The crossbeam of a camera portal is a thin tube, 100 x 100 with 2 mm walls. Four M8 bolts pass right through it and clamp it between plates on the posts. Tightened, they would pull the walls in.

Requirements:
- Carry the clamp force of one bolt, 15 kN, from wall to wall.
- Let an M8 bolt pass freely.
- Stay in place while the portal is taken down and put up again.
- Finish level with both faces, so that the plates lie flat.

The year's portals need 1,200.

Fifteen kilonewtons on a 2 mm wall would dish it, and the joint would go slack. A tube round each bolt carries the force straight across instead.

I saw it from S235 tube, 14 mm outside with a 2.5 mm wall, and cut it to 100 mm, the beam's own width. The section is 90 mm², so the clamp force gives 15,000 / 90 = 166 MPa, under the 235 MPa yield. The bore of 9 mm is the normal clearance for M8.

It goes through holes in both walls and is welded there, flush with each face. It then can't get lost when the bolts are out, and it is painted with the beam.

The model, in CadQuery:

```python
"""Bolt sleeve."""

import cadquery as cq

PORTAL_TUBE = (100, 100, 2)
BOLT_SLEEVE = (14, 2.5)  # diameter and wall


def round_tube(d, wall, length):
    return cq.Workplane("XY").circle(d / 2).circle(d / 2 - wall).extrude(length)


result = round_tube(*BOLT_SLEEVE, PORTAL_TUBE[0])
```
